This upright piece joins the two front legs of a drone's landing gear and carries the camera's roll bearing and servo. Taking the point midway between the two payload rails as datum, with sizes across and then down, it meets 6 mm rail spigots at ±30, 0; leg bolts (M3) at ±17, 0 and ±44, 1; stays (M3) at ±30, 59; servo spacers (M3) at ±18, 59 and ±18, 79; and at 0, 100 a bearing housing of 25 mm diameter with a 12 mm spigot and three M3 screws on a 9.5 mm radius, one of them straight above the centre. The spigots are made for 2 mm of thickness, each leg brings 31 N at 124 mm from the middle on landing, and thirty are built a year.

All the interfaces lie in one plane, so a flat plate does the whole job: 7075, 2 mm thick, laser cut and anodised.

The upper bar is 102 mm wide and reaches past the outer leg bolts. On landing each leg bends it by 31 x (124 - 30) = 2,900 N mm. At the middle it is 17 mm deep, with a modulus of 2 x 17² / 6 = 96 mm³, so the stress is about 30 MPa even if nothing below helps.

Below it the plate is 74 mm wide as far as the stays, then tapers to the bearing, where it still backs the 25 mm housing. A window of 44 x 40 mm saves nearly 10 g and leaves a 15 mm flank on each side, round which leads can be tied.

Spigot holes are 6.2 mm for the rails and 12.3 mm for the housing. Screw holes are 3.4 mm.

The model, in CadQuery:

```python
"""Front bridge. x runs across from the middle and y up from the ground, so the point midway between the rails is at (0, 210)."""

import math
import cadquery as cq


def polar(r, angle):
    return r * math.cos(math.radians(angle)), r * math.sin(math.radians(angle))


PLATE = 2
M3_HOLE = 3.4
CUT_PLAY = 0.3  # of the housing's spigot in its hole
PILOT_PLAY = 0.2  # of a rail's spigot in its hole
RAIL_Y = 30
RAIL_Z = 210
RAIL_SPIGOT = 6
STAY_Z = 151
LEG_TOP = 218
LEG_BAR = 201
LEG_BOLTS = ((17, 210), (44, 209))
BRIDGE_W, BRIDGE_NECK, BRIDGE_FOOT = 102, 74, STAY_Z - 7
WINDOW_W, WINDOW_H, WINDOW_Z = 44, 40, 180  # in the front bridge
ROLL_Z = 110
HOUSING_SPIGOT = 12
HOUSING_R = 9.5
HOUSING_SCREWS = [polar(HOUSING_R, a) for a in (90, 210, 330)]
SERVO_SPACERS = [(y, z) for y in (-18, 18) for z in (131, 151)]


def bridge_plate(flank):
    """The bar that ties two legs together; flank gives the right edge of what hangs from it, downward."""
    right = [(BRIDGE_W / 2, LEG_TOP - 1), (BRIDGE_W / 2, LEG_BAR), *flank]
    bolts = [(side * y, z) for y, z in (*LEG_BOLTS, (RAIL_Y, STAY_Z)) for side in (-1, 1)]
    return (
        cq.Workplane("XY")
        .polyline([(-y, z) for y, z in right] + right[::-1])
        .close()
        .extrude(PLATE)
        .edges("|Z")
        .fillet(4)
        .faces(">Z")
        .workplane(origin=(0, 0, 0))
        .pushPoints([(-RAIL_Y, RAIL_Z), (RAIL_Y, RAIL_Z)])
        .hole(RAIL_SPIGOT + PILOT_PLAY)
        .pushPoints(bolts)
        .hole(M3_HOLE)
    )


window = (
    cq.Workplane("XY")
    .center(0, WINDOW_Z)
    .rect(WINDOW_W, WINDOW_H)
    .extrude(PLATE)
    .edges("|Z")
    .fillet(8)
)

bridge = (
    bridge_plate([(BRIDGE_NECK / 2, 186), (BRIDGE_NECK / 2, BRIDGE_FOOT), (24, 125), (13, ROLL_Z - 14)])
    .cut(window)
    .faces(">Z")
    .workplane(origin=(0, 0, 0))
    .pushPoints([(0, ROLL_Z)])
    .hole(HOUSING_SPIGOT + CUT_PLAY)
    .pushPoints([(y, ROLL_Z + z) for y, z in HOUSING_SCREWS] + SERVO_SPACERS)
    .hole(M3_HOLE)
)

result = bridge
```
